Together with a left half, which it meets on the upright plane through the jet's axis, this piece leads water from a 60 mm propeller to an outlet grille; 40,000 a year are needed, for pool water at up to 5 kPa. Take the flap's seat on the jet's axis as datum: the 66.6 mm grille reaches 9.1 mm behind it and has a 4 by 2.4 mm side key, which stands out 1.2 mm and is centred 3.2 mm behind the datum, a flow ring has a 3 by 2 mm side pin 11.4 mm behind it, and the bezel in front has a boss for a 4.2 mm screw 41.5 mm to the side, with its face 0.4 mm behind the datum. The bezel's throat, 66.6 mm across outside, ends at the datum; the flap's pocket, 52 mm wide outside and 12 to 34 mm above the jet's axis, widens it from 21 mm up. The propeller's axis passes 28.7 mm behind the datum and 3.2 mm above it, at 24 degrees to the jet, and the propeller lies 2 to 17.5 mm upstream of that point; 12.4 mm upstream of it, the duct passes through a 67.2 mm hole in a wall 2.4 mm thick. The halves must close without loose fasteners between them.

A single core can't leave a bore that bends and also holds a grille, so the duct is split in the plane of its bend and each half is drawn sideways. ASA is stiff enough at 2.4 mm of wall for 5 kPa.

The bore is 62 mm, which leaves 1 mm outside the blade tips. The straight end is 19 mm long, covers the whole propeller, and starts with a rounded lip that leads the water in.

The inner half of the wall runs 2 mm past the joint and laps into the left half, which closes the seam. Two loops, above and below the straight end, snap over barbs on the left half. They are 9 mm wide and 1.3 mm thick, so they can bend.

A pocket takes the grille's key, and a hole takes the ring's pin. A forked ear takes the screw at 41.5 mm.

CAD program (CadQuery, mm):

```python
"""Right duct half. The inner half of its wall laps into the left half, and two loops snap over that half's barbs.

z runs along the jet, y up and x toward the screw; the flap's seat, which is the brief's datum, lies at z = -2.9.
"""

from math import radians, tan
import cadquery as cq

RIB_DRAFT = 0.6
LEAST_DRAFT = 0.55
CLEAR_D = 4.6
OUTLET_TILT = 24
THROAT_R = 31
SEAT = -2.9
POCKET_FROM = 12
GRILLE_D = 66.6
GRILLE_BACK = -12
GRILLE_KEY_W, GRILLE_KEY_T, GRILLE_KEY_L = 4, 2.4, 1.2
RING_AT = -14.3
RING_PIN_W = 3
RING_PIN_T = 2
DUCT_WALL, DUCT_BEND_FROM, DUCT_BEND_R, DUCT_PILOT, DUCT_LAP = 2.4, -16.5, 37, 1.8, 2
SHROUD_L, SHROUD_LIP_R = 19, 1.8  # the duct's straight end covers the blades, 1 clear of their tips
CLASP_AT = -5
CLASP_L = 8.5
CLASP_W = 9
CLASP_T = 1.3
CLASP_BAR = 2.4
DUCT_SCREW_X = 41.5
DUCT_EAR_W = 13
DUCT_EAR_T = 2.5
EAR_AT = SEAT - DUCT_SCREW_X * tan(radians(LEAST_DRAFT))


def slope(angle):
    return tan(radians(angle))


def block(origin, w, h, length, draft=RIB_DRAFT):
    """A block that starts w (along y) by h (along z) round origin, and narrows toward +x."""
    lean = length * slope(draft)
    return (
        cq.Workplane("YZ", origin=origin)
        .rect(w, h)
        .workplane(offset=length)
        .rect(w - 2 * lean, h - 2 * lean)
        .loft(ruled=True)
    )


def doubled(corners):
    """Corners (r, z) of one end, followed by those of the other."""
    return [*corners, *[(r, -z) for r, z in corners[::-1]]]


SHROUD_R = THROAT_R + DUCT_WALL
GRILLE_PARTING = SEAT - 2  # the back of its front flange
SHROUD = (  # the elbow's inner end, on the motor's axis
    cq.Location((0, DUCT_BEND_R, DUCT_BEND_FROM))
    * cq.Location((0, 0, 0), (1, 0, 0), OUTLET_TILT)
    * cq.Location((0, -DUCT_BEND_R, 0))
)
CLASPS = [SHROUD * cq.Location((0, 0, CLASP_AT), (1, 0, 0), turn) for turn in (0, 180)]  # over and under the shroud
CLASP_FLOOR = SHROUD_R + 0.1
RIGHT = cq.Workplane("XY").box(200, 200, 200, centered=(False, True, True))


def duct_tube(grown, past=0):
    """The bore of seat, elbow and shroud, or their outside; past lets it run on beyond both ends."""
    seat, step, r = GRILLE_D / 2 + 0.2 + grown, GRILLE_BACK - 0.1 - 0.8 * grown, THROAT_R + grown
    front = SEAT + DUCT_PILOT + past
    elbow = (
        cq.Workplane("XY", origin=(0, 0, DUCT_BEND_FROM))
        .circle(r)
        .revolve(OUTLET_TILT, (0, DUCT_BEND_R, 0), (1, DUCT_BEND_R, 0))
    )
    shroud = cq.Workplane(cq.Plane(SHROUD)).circle(r).extrude(-SHROUD_L - past)
    return (
        cq.Workplane("XZ")
        .polyline([(0, front), (seat, front), (seat, step + 0.1), (r, step), (r, DUCT_BEND_FROM), (0, DUCT_BEND_FROM)])
        .close()
        .revolve(360, (0, 0, 0), (0, 1, 0))
        .union(elbow)
        .union(shroud)
    )


def duct_mouth():
    """The rounded lip that leads the water in."""
    lip, end = THROAT_R + SHROUD_LIP_R, -SHROUD_L - 0.2
    rounding = (
        cq.Workplane("XZ")
        .moveTo(lip + 0.02, end + SHROUD_LIP_R)
        .circle(SHROUD_LIP_R)
        .revolve(360, (0, 0, 0), (0, 1, 0))
    )
    mouth = cq.Workplane("XY", origin=(0, 0, end - 1)).circle(lip).extrude(SHROUD_LIP_R + 1).cut(rounding)
    return mouth.val().moved(SHROUD)


def duct_half():
    """What both halves have, built on the right."""
    lean, tip, fork = slope(LEAST_DRAFT), DUCT_SCREW_X + 5, CLEAR_D / 2
    ear = DUCT_EAR_T / 2 + lean * (DUCT_SCREW_X - THROAT_R)
    lug = block((THROAT_R, 0, EAR_AT - DUCT_EAR_T / 2), DUCT_EAR_W, 2 * ear, tip - THROAT_R, LEAST_DRAFT)
    duct = duct_tube(DUCT_WALL, 1).union(lug).intersect(RIGHT)

    # both ends lean back from the joint face, for draft; the lower part of the front end is a pilot round the bezel's throat
    front = SEAT + DUCT_PILOT
    front_end = (
        cq.Workplane("XZ")
        .polyline([(0, front), (tip, front - tip * lean), (tip, 1), (0, 1)])
        .close()
        .extrude(GRILLE_D, both=True)
    )
    back_end = (
        cq.Workplane("XZ")
        .polyline([(0, -SHROUD_L), (tip, -SHROUD_L + tip * lean), (tip, -SHROUD_L - 2), (0, -SHROUD_L - 2)])
        .close()
        .extrude(GRILLE_D, both=True)
    )
    above_pilot = (
        cq.Workplane("XZ", origin=(0, POCKET_FROM - 2, 0))
        .polyline([(0, SEAT), (tip, SEAT - tip * lean), (tip, 0), (0, 0)])
        .close()
        .extrude(POCKET_FROM - 2 - GRILLE_D)
    )
    duct = duct.cut(front_end).cut(back_end.val().moved(SHROUD)).cut(above_pilot)

    # the bore, its mouth, and the right half's pocket for the grille's key
    pocket = block(
        (GRILLE_D / 2 - 1, 0, GRILLE_PARTING - GRILLE_KEY_T / 2),
        GRILLE_KEY_W + 0.3,
        GRILLE_KEY_T + 0.3,
        GRILLE_KEY_L + 1.2,
    )
    duct = duct.cut(duct_tube(0, 1)).cut(duct_mouth()).cut(pocket)

    # the ear is forked for its screw
    slot = (
        cq.Workplane("XY", origin=(0, 0, SEAT))
        .polyline(doubled([(DUCT_SCREW_X - fork, fork), (tip + 1, fork + 0.1)]))
        .close()
        .extrude(-2 * DUCT_EAR_T)
        .edges("|Z")
        .edges("<X")
        .fillet(2.2)
    )
    # hole for the flow ring's pin
    pin_hole = block((THROAT_R - 1, 0, RING_AT), RING_PIN_W + 0.2, RING_PIN_T + 0.2, 8, 0)
    return duct.cut(slot).cut(pin_hole)


def carried_on(body):
    """The body's section at the joint face, carried on past it."""
    solids = [cq.Solid.extrudeLinear(face, cq.Vector(-DUCT_LAP, 0, 0)) for face in body.faces("<X").vals()]
    return cq.Workplane(obj=cq.Compound.makeCompound(solids))


half, floor, top, nose = duct_half(), CLASP_FLOOR, CLASP_FLOOR + CLASP_T, -CLASP_L - CLASP_BAR

# the lap reaches out to the middle of the wall
lap = carried_on(half).intersect(carried_on(duct_tube(DUCT_WALL / 2).intersect(RIGHT)))

loop = [
    (nose, top - 0.11),
    (nose, floor + 0.35),
    (nose + 1, floor + 0.1),
    (0, floor),
    (0, SHROUD_R - 1),
    (7, SHROUD_R - 1.5),
    (5, top - 0.1),
    (0, top),
]
outline = (
    cq.Workplane("XZ")
    .polyline(doubled([(nose, CLASP_W / 2 - 0.11), (0, CLASP_W / 2), (CLASP_L, CLASP_W / 2 - 0.1)]))
    .close()
    .extrude(-2 * top)
)
# the opening of a loop, from its catch to beyond its root
clasp_window = block((-CLASP_L, SHROUD_R + 1, 0), 6, CLASP_W - 2 * CLASP_BAR, 2 * CLASP_L, -LEAST_DRAFT)
clasp = (
    cq.Workplane("XY")
    .polyline(loop)
    .close()
    .extrude(CLASP_W, both=True)
    .intersect(outline)
    .cut(clasp_window)
)

duct = half.union(lap)
for at in CLASPS:
    duct = duct.union(clasp.val().moved(at))

result = duct
```
